- Recessed housing for three cable sockets in the side of a machine, so that plugs aren't knocked by passing trolleys.
- It is stitch-welded behind a 1.5 mm steel panel with a window of 216 x 64 mm.
- The sockets, one of them the 220 V mains inlet, have a 22 mm threaded barrel and a 25 mm flange, 1.5 mm thick. Their ring nuts measure 31 mm over the corners.
- The cable plugs are 24 mm thick and reach 40 mm out from the sockets' faces. Fingers need at least 25 mm between them.
- The sockets' faces should lie 40 mm or more behind the panel's front, so that no plug stands out of it.
- Load: the push and pull of plugging in.
- Indoors, with metal dust.
- Yearly need: 100.

A folded tray suits this: one 1.5 mm DC01 blank, laser-cut, with all four edges bent up. At 100 a year a drawing tool wouldn't pay.

Outside it measures 219 x 67 mm, so its inner walls line up with the 216 x 64 mm window and leave no ledge. It is 45 mm deep. The socket flanges then lie 43.5 mm behind the panel's front and the plugs' ends 3.5 mm inside. A tray 26 mm deep would be too shallow: its flanges would lie 24.5 mm behind the front, and the plugs would stand 15.5 mm out of the panel, where a trolley can knock them.

The three 22.3 mm holes are 54 mm apart, which leaves 30 mm between neighbouring plugs, and the same 54 mm from the outer sockets to the end walls. The ring nuts clear each other easily.

The bends have an inside radius of one sheet thickness. The corners stay open by 0.3 mm, with a relief at the bends, so the four flanges fold without tearing or colliding. Left open, though, these corners, whose reliefs are 3 mm wide, would let metal dust through to the terminals of the mains inlet. So they are welded shut after bending, reliefs included, and the beads are ground flush at the rim, where the tray meets the panel.

CAD program (CadQuery, mm):

```python
"""Socket pocket. z = 0 is the back of its floor; the open side, toward the panel, is up."""

import cadquery as cq

SHEET_T = 1.5
SOCKET_POCKET = (219, 67, 45)  # deep enough to keep the plugs behind the panel's front
SOCKET_PITCH = 54
SOCKET_D = 22
SOCKET_HOLES = [(k * SOCKET_PITCH, 0) for k in (-1, 0, 1)]


def channel(w, length, h, t):
    """A sheet along y with two edges bent up at a radius of one thickness."""
    outside = (
        cq.Workplane("XY")
        .box(w, length, h, centered=(True, True, False))
        .edges("|Y and <Z")
        .fillet(2 * t)
    )
    inside = (
        cq.Workplane("XY", origin=(0, 0, t))
        .box(w - 2 * t, length, h, centered=(True, True, False))
        .edges("|Y and <Z")
        .fillet(t)
    )
    return outside.cut(inside)


def pan(w, l, h, t):
    """A sheet with four edges bent up; the corners stay open by 0.3, with a relief at the bends."""
    side_walls = (
        cq.Workplane("XY", origin=(0, 0, 3 * t))
        .pushPoints([(-(w - t) / 2, 0), ((w - t) / 2, 0)])
        .rect(t, l - 2 * t - 0.6)
        .extrude(h - 3 * t)
    )
    long_walls = (
        cq.Workplane("XY", origin=(0, 0, 3 * t))
        .pushPoints([(0, -(l - t) / 2), (0, (l - t) / 2)])
        .rect(w - 2 * t, t)
        .extrude(h - 3 * t)
    )
    return (
        channel(w, l - 4 * t, h, t)
        .union(channel(l, w - 4 * t, h, t).rotate((0, 0, 0), (0, 0, 1), 90))
        .union(side_walls)
        .union(long_walls)
    )


holes = (
    cq.Workplane("XY")
    .pushPoints(SOCKET_HOLES)
    .circle((SOCKET_D + 0.3) / 2)
    .extrude(SHEET_T)
)

pocket = pan(*SOCKET_POCKET, SHEET_T)  # its corners are welded shut after bending
result = pocket.cut(holes)
```
